This housing covers the resolver and wiring of a servo motor and carries its two outer connectors. Distances run back from its front face, in mm.

- Front: a shield lies 1 ahead, across a soft gasket that cannot set the gap. The shield's corners, beyond (40.4, 22.3), have notches with floors 4.5 ahead. M4 × 60 screws at (±36, ±21) end 7.2 ahead.
- Inside: M5 heads, 8.5 across, at (±22, ±36.5); wiring bracket within radius 38.2.
- Connectors: on the +x side, 39 back, at y ±15. Flanges 28 square and 2.5 thick, necks 17.8; M3 × 8 screws on 32 circles; O-rings beneath.
- Cap: face 57 back, spigot 66.9 × 6.5 with an O-ring; M4 screws at (±22, ±36.5), 6.5 deep.
- Width along y: 92 at most.
- IP54; hot to touch.
- 10,000 a year.

An aluminium die casting gives the closed shell, its hollow lobes and the screw bosses in one shot. Milling then finishes the joint faces, the bore and the threads.

Walls are about 4 mm before milling. The core draws forward at 1.2° and the outside tapers rearward at 0.6°. Four corner fingers, 4.5 mm long with 0.1 mm play, bottom in the shield's notches. They locate the housing and set the gasket's gap, however hard the screws are tightened.

The connectors need one flat, smooth seat for their O-rings, so the side is milled at 43.2 mm from the axis, with two 18 mm holes. Their screws reach 5.5 mm deep, more than the wall has near the middle; two inner ribs give the metal there.

At the rear, a 67 mm bore takes the cap's spigot and is also the opening for reaching the wiring. The long screws' heads seat 4.2 mm below the face, in recesses with room for O-rings that the cap will press.

The skin can reach 110 °C, and nothing on the bare casting warns of it. So after painting it gets a hot-surface label, ISO 7010 W017, a triangle with 31 mm sides, on the crown at +y between the front face and the fine step 35 mm back. One side lies along the axis: the triangle then takes 27 mm of the crown's 29 mm between the lobes, where a side laid across would not fit. The label is bought, self-adhesive polyester rated for more than 110 °C; the model below is the housing without it.

The model, in FreeCAD:

```python
"""Rear housing. z = 0 is its front face and z points forward, so distances back are negative; +x points to the connectors."""

import math
import FreeCAD as App
import Part
from FreeCAD import Vector

GASKET_GAP = 1
HOUSING_L = 57
LOBE_X = 22
LOBE_Y = 36.5
CORNERS = ((1, 1), (-1, 1), (-1, -1), (1, -1))
LOBES = [(sx * LOBE_X, sy * LOBE_Y) for sx, sy in CORNERS]
CROWN_R, BAND_R, REAR_LOBE_R = 44.3, 46, 8.3
PAD_X, PAD_HALF = 44.2, 29.4
REAR_BLEND_R = 1.2
SKIN_DRAFT = 0.6
CORE_DRAFT = 1.5
POCKET_DRAFT = 4
CORE_R = 0.8  # round edge of a core
STOCK = 0.5  # on faces that are machined
EDGE_BREAK = 0.3  # where a machined face ends in the open
FLANGE_CORNER_D = 120
CLEARANCE = {3: 3.4, 4: 4.5, 5: 5.5}
PITCH = {3: 0.5, 4: 0.7, 5: 0.8}
HOUSING_M = 4
HOUSING_SCREW_X = 36
HOUSING_SCREW_Y = 21
HOUSING_SCREWS = [(sx * HOUSING_SCREW_X, sy * HOUSING_SCREW_Y) for sx, sy in CORNERS]
HEAD_BORE_D, HEAD_BORE_DEPTH = 7.5, 4.2
HEAD_RING_D = 10.8
CAP_M = 4
CAP_TAP, CAP_DRILL = 8.6, 9.7
SMALL_M = 3
SMALL_TAP = 7.1
SMALL_DRILL = 7.9
NOTCH_X, NOTCH_Y, NOTCH_DEPTH, NOTCH_R = 40.4, 22.3, 3.5, 1.7
FINGER_PLAY = 0.1
FINGER_L = NOTCH_DEPTH + GASKET_GAP  # the fingers bottom in their notches and set the gasket's squeeze
DIE_SEAM_Z, DIE_SEAM_STEP = -35, 0.1  # a fine step runs round the housing; the hot-surface label sticks in front of it, on the crown at +y
ROOM_R, LOBE_ROOM_R, SCREW_ROOM_R = 40.4, 4.9, 3.4
SOCKET_RIB_X, SOCKET_RIB_W, SOCKET_RIB_END = 33.9, 4.6, 3  # two ribs take the connectors' inner screws
ROOM_DRAFT = 1.2
END_WALL, CAP_BORE = 6, 67
END_BOSS_R, END_BOSS_H, LOBE_BOSS_H = 5, 8.3, 11.7  # inside the end wall, at the long screws and at the cap's
END_POCKET_X, END_POCKET_W, END_POCKET_L, END_POCKET_DEPTH = 38.5, 6, 28, 3.2  # under the cap
SEAT_X = 43.2  # milled seat of the connectors
SOCKET_Z, SOCKET_HOLE, SOCKET_HOLE_DEPTH = -39, 18, 12
SOCKET_PITCH = 30  # side by side: two plugs with nuts of 28 leave together, to the front or to the rear
SIGNAL_Y, POWER_Y = SOCKET_PITCH / 2, -SOCKET_PITCH / 2
SOCKET_PCD = 32
FACE_GROOVE = 1.15
Z_AXIS = Vector(0, 0, 1)


def polar(r, angle):
    return r * math.cos(math.radians(angle)), r * math.sin(math.radians(angle))


def rise(length, angle):
    return length * math.tan(math.radians(angle))


def section(*points):
    """Half of an axial section, as (radius, z), ready to be revolved."""
    return Part.Face(Part.makePolygon([Vector(r, 0, z) for r, z in (*points, points[0])]))


def arc(centre, start, end, turn=1):
    """Level arc, anticlockwise, or clockwise with turn = -1."""
    chord = end - start
    middle = centre + Vector(chord.y, -chord.x, 0).normalize() * (turn * (start - centre).Length)
    return Part.Arc(start, middle, end).toShape()


def blend(a, b, r):
    """Centre, start and end of the round in the corner where an anticlockwise outline passes from disc a to disc b."""
    (centre_a, radius_a), (centre_b, radius_b) = a, b
    line = centre_b - centre_a
    d = line.Length
    along = (d ** 2 + (radius_a + r) ** 2 - (radius_b + r) ** 2) / (2 * d)
    across = math.sqrt((radius_a + r) ** 2 - along ** 2)
    centre = centre_a + line * (along / d) + Vector(line.y, -line.x, 0) * (across / d)
    start = centre_a + (centre - centre_a) * (radius_a / (radius_a + r))
    end = centre_b + (centre - centre_b) * (radius_b / (radius_b + r))
    return centre, start, end


def disc_edges(discs, blends):
    """Outline along the discs; each has a blend before it and one after it."""
    edges = []
    for (centre, _), before, after in zip(discs, blends, blends[1:]):
        edges += [arc(*before, turn=-1), arc(centre, before[2], after[1])]
    return edges


def rectangle(x, y, z, length, width):
    return Part.makePolygon([Vector(x + sx * length / 2, y + sy * width / 2, z) for sx, sy in CORNERS + CORNERS[:1]])


def rounded_rectangle(x, y, z, length, width, r):
    rounds = []
    for i, (sx, sy) in enumerate(CORNERS):
        centre = Vector(x + sx * (length / 2 - r), y + sy * (width / 2 - r), z)
        rounds.append((centre, centre + Vector(*polar(r, 90 * i), 0), centre + Vector(*polar(r, 90 * i + 90), 0)))
    edges = []
    for this, following in zip(rounds, rounds[1:] + rounds[:1]):
        edges += [arc(*this), Part.LineSegment(this[2], following[1]).toShape()]
    return Part.Wire(edges)


def drilled(d, depth, tap=0, tap_depth=0):
    """A blind hole down from z = 0 with a 140 degree point; its thread stands at the major diameter."""
    mouth = [(tap / 2, 0), (tap / 2, -tap_depth), (d / 2, -tap_depth)] if tap else [(d / 2, 0)]
    return section((0, 0), *mouth, (d / 2, -depth), (0, -depth - rise(d / 2, 20))).revolve(Vector(), Z_AXIS, 360)


def tapped(m, tap_depth, drill_depth):
    return drilled(m - PITCH[m], drill_depth, m, tap_depth)


def rear_outline(z, inset):
    """Crowns between the lobes, wider bands at the corners, and two plain flats."""
    crown, band, lobe, pad, half = (size - inset for size in (CROWN_R, BAND_R, REAR_LOBE_R, PAD_X, PAD_HALF))
    middle = Vector(0, 0, z)
    discs = [(middle, band), (Vector(LOBE_X, LOBE_Y, z), lobe), (middle, crown), (Vector(-LOBE_X, LOBE_Y, z), lobe), (middle, band)]
    # Blend between the band and the end of the flat
    y = half + REAR_BLEND_R
    x = math.sqrt((band + REAR_BLEND_R) ** 2 - y ** 2)
    share = band / (band + REAR_BLEND_R)
    first = (Vector(x, y, z), Vector(x, half, z), Vector(x * share, y * share, z))
    last = (Vector(-x, y, z), Vector(-x * share, y * share, z), Vector(-x, half, z))
    blends = [first, *[blend(a, b, REAR_BLEND_R) for a, b in zip(discs, discs[1:])], last]
    edges = [
        Part.LineSegment(Vector(pad, half, z), first[1]).toShape(),
        *disc_edges(discs, blends),
        arc(*last, turn=-1),
        Part.LineSegment(last[2], Vector(-pad, half, z)).toShape(),
        Part.LineSegment(Vector(-pad, half, z), Vector(-pad, -half, z)).toShape(),
    ]
    return Part.Wire(edges + [edge.rotated(middle, Z_AXIS, 180) for edge in edges])


def corner_blocks(x, y, radius, height, reach=12):
    """The four corners of the flats, beyond x and y."""
    return [Part.Face(rounded_rectangle(sx * (x + reach / 2), sy * (y + reach / 2), 0, reach, reach, radius)).extrude(Vector(0, 0, height))
            for sx, sy in CORNERS]


def housing_room(z, inset=0):
    """Round, with hollow lobes and ways for the long screws."""
    ways = [(x, y, LOBE_ROOM_R) for x, y in LOBES] + [(x, y, SCREW_ROOM_R) for x, y in HOUSING_SCREWS]
    discs = []
    for x, y, r in sorted(ways, key=lambda way: math.atan2(way[1], way[0])):
        discs += [(Vector(0, 0, z), ROOM_R - inset), (Vector(x, y, z), r - inset)]
    blends = [blend(a, b, CORE_R + inset) for a, b in zip([discs[-1], *discs], discs)]
    return Part.Wire(disc_edges(discs, blends + blends[:1]))


def socket_ribs():
    """Between the connectors, from the end wall to just past their inner screws."""
    reach = polar(SOCKET_PCD / 2, 45)[0]
    front = SOCKET_Z + reach + SOCKET_RIB_END
    back = END_WALL - HOUSING_L - 1
    length = ROOM_R + 1 - SOCKET_RIB_X
    grow = rise(front - back, ROOM_DRAFT)
    ribs = []
    for side in (1, -1):
        x, y = SOCKET_RIB_X + length / 2, side * (SOCKET_PITCH / 2 - reach)
        ribs.append(Part.makeLoft([
            rounded_rectangle(x, y, front, length, SOCKET_RIB_W, 1),
            rounded_rectangle(x, y, back, length + 2 * grow, SOCKET_RIB_W + 2 * grow, 1 + grow),
        ], True, True))
    return ribs


def housing_inset(z):
    """How far draft and die seam have taken the housing's outline in."""
    return rise(STOCK - z, SKIN_DRAFT) + DIE_SEAM_STEP * (z < DIE_SEAM_Z)


def rear_housing_casting():
    bore_r = CAP_BORE / 2 - STOCK
    # Sides, and a cast chamfer that breaks the edge of the face for the cap
    sides = [rear_outline(z, housing_inset(z)) for z in (STOCK, DIE_SEAM_Z, DIE_SEAM_Z - 2 * DIE_SEAM_STEP, EDGE_BREAK - HOUSING_L)]
    sides.append(rear_outline(-HOUSING_L - STOCK, housing_inset(-HOUSING_L) + EDGE_BREAK + STOCK))
    casting = Part.makeLoft(sides, True, True)

    wide, high = PAD_X - NOTCH_X + STOCK, PAD_HALF - NOTCH_Y + STOCK
    lean = rise(FINGER_L, CORE_DRAFT)
    fingers = []
    for sx, sy in CORNERS:
        x, y = sx * (PAD_X - wide / 2), sy * (PAD_HALF - high / 2)
        fingers.append(Part.makeLoft([
            rectangle(x, y, STOCK, wide, high),
            rectangle(x, y, STOCK + FINGER_L, wide - 2 * lean, high - 2 * lean),
        ], True, True))
    casting = casting.multiFuse(fingers)

    floor = END_WALL - HOUSING_L
    core = Part.makeLoft([housing_room(STOCK), housing_room(floor, rise(STOCK - floor, ROOM_DRAFT))], True, True)
    core = core.makeFillet(CORE_R, [e for e in core.Edges if e.CenterOfMass.z < floor + 0.01])
    casting = casting.cut(core)

    inside = socket_ribs()
    for high, places in ((END_BOSS_H, HOUSING_SCREWS), (LOBE_BOSS_H, LOBES)):
        height = high - END_WALL + 1
        for x, y in places:
            boss = Part.makeCone(END_BOSS_R + rise(height, POCKET_DRAFT), END_BOSS_R, height, Vector(x, y, floor - 1))
            boss.rotate(Vector(x, y, 0), Z_AXIS, math.degrees(math.atan2(y, x)))  # its seam lies in the wall
            inside.append(boss)
    casting = casting.multiFuse(inside)

    rear = -HOUSING_L - STOCK
    holes = [Part.makeCone(bore_r - 0.4, bore_r, END_WALL + STOCK, Vector(0, 0, rear))]
    for x, y in LOBES:
        holes.append(Part.makeCone(1.5, 1.1, CAP_TAP, Vector(x, y, rear)))
    for x, y in HOUSING_SCREWS:
        holes.append(Part.makeCone(HEAD_BORE_D / 2 - 0.2, HEAD_BORE_D / 2 - STOCK, HEAD_BORE_DEPTH, Vector(x, y, rear)))
        holes.append(Part.makeCone(CLEARANCE[HOUSING_M] / 2 + 0.1, CLEARANCE[HOUSING_M] / 2 - 0.3, END_BOSS_H - 1, Vector(x, y, rear)))
    casting = casting.cut(holes)

    top = END_POCKET_DEPTH - HOUSING_L
    lean = rise(top - rear, POCKET_DRAFT)
    pockets = []
    for x in (END_POCKET_X, -END_POCKET_X):
        pocket = Part.makeLoft([
            rounded_rectangle(x, 0, rear, END_POCKET_W, END_POCKET_L, 2),
            rounded_rectangle(x, 0, top, END_POCKET_W - 2 * lean, END_POCKET_L - 2 * lean, 2 - lean),
        ], True, True)
        pockets.append(pocket.makeFillet(CORE_R, [e for e in pocket.Edges if e.CenterOfMass.z > top - 0.01]))
    return casting.cut(pockets)


def socket_screws():
    """The screws of both connectors, as (y, z) on the housing."""
    return [(y + polar(SOCKET_PCD / 2, a)[0], SOCKET_Z + polar(SOCKET_PCD / 2, a)[1]) for y in (POWER_Y, SIGNAL_Y) for a in (45, 135, 225, 315)]


def seat_edge(z):
    """How far the broken edge of the connectors' seat lies from its middle."""
    return PAD_HALF - rise(STOCK - z, SKIN_DRAFT) - DIE_SEAM_STEP / 2 - EDGE_BREAK


bore_r, far = CAP_BORE / 2, FLANGE_CORNER_D
housing = rear_housing_casting()

# Gasket face round the fingers, and their tips
front = Part.makeCylinder(far, 2 * FINGER_L)
front = front.cut(corner_blocks(NOTCH_X + FINGER_PLAY, NOTCH_Y + FINGER_PLAY, NOTCH_R + 0.2, FINGER_L))
housing = housing.cut(front)

# Face and bore for the cap
cap_face = section((0, END_WALL - HOUSING_L + 1), (bore_r, END_WALL - HOUSING_L + 1), (bore_r, 1 - HOUSING_L), (bore_r + rise(1, 30), -HOUSING_L),
                   (far, -HOUSING_L), (far, -HOUSING_L - 2), (0, -HOUSING_L - 2))
housing = housing.cut(cap_face.revolve(Vector(), Z_AXIS, 360))
holes = []
for x, y in HOUSING_SCREWS:
    place = Vector(x, y, -HOUSING_L)
    holes.append(Part.makeCylinder(CLEARANCE[HOUSING_M] / 2, END_BOSS_H + 1, place))
    holes.append(Part.makeCylinder(HEAD_BORE_D / 2, HEAD_BORE_DEPTH, place))
    holes.append(Part.makeCylinder(HEAD_RING_D / 2, FACE_GROOVE, place))
for x, y in LOBES:
    hole = tapped(CAP_M, CAP_TAP, CAP_DRILL)
    hole.Placement = App.Placement(Vector(x, y, -HOUSING_L), App.Rotation(Vector(1, 0, 0), 180))
    holes.append(hole)
housing = housing.cut(holes)

# Seat of the two connectors
housing = housing.cut(Part.makeBox(10, 2 * far, 2 * far, Vector(SEAT_X, -far, -far)))
breaks = []
for side in (1, -1):
    ends = []
    for z in (FINGER_L + 1, -HOUSING_L - 1):
        y = side * (seat_edge(z) + 1)
        ends.append(Part.makePolygon([Vector(SEAT_X + dx, y + dy, z) for dx, dy in ((1, 0), (0, 1), (-1, 0), (0, -1), (1, 0))]))
    breaks.append(Part.makeLoft(ends, True, True))
housing = housing.cut(breaks)
holes = [Part.makeCylinder(SOCKET_HOLE / 2, SOCKET_HOLE_DEPTH, Vector(SEAT_X - SOCKET_HOLE_DEPTH, y, SOCKET_Z), Vector(1, 0, 0))
         for y in (POWER_Y, SIGNAL_Y)]
for y, z in socket_screws():
    hole = tapped(SMALL_M, SMALL_TAP, SMALL_DRILL)
    hole.Placement = App.Placement(Vector(SEAT_X, y, z), App.Rotation(Vector(0, 1, 0), 90))
    holes.append(hole)
housing = housing.cut(holes)

result = housing.removeSplitter()
Part.show(result)
```
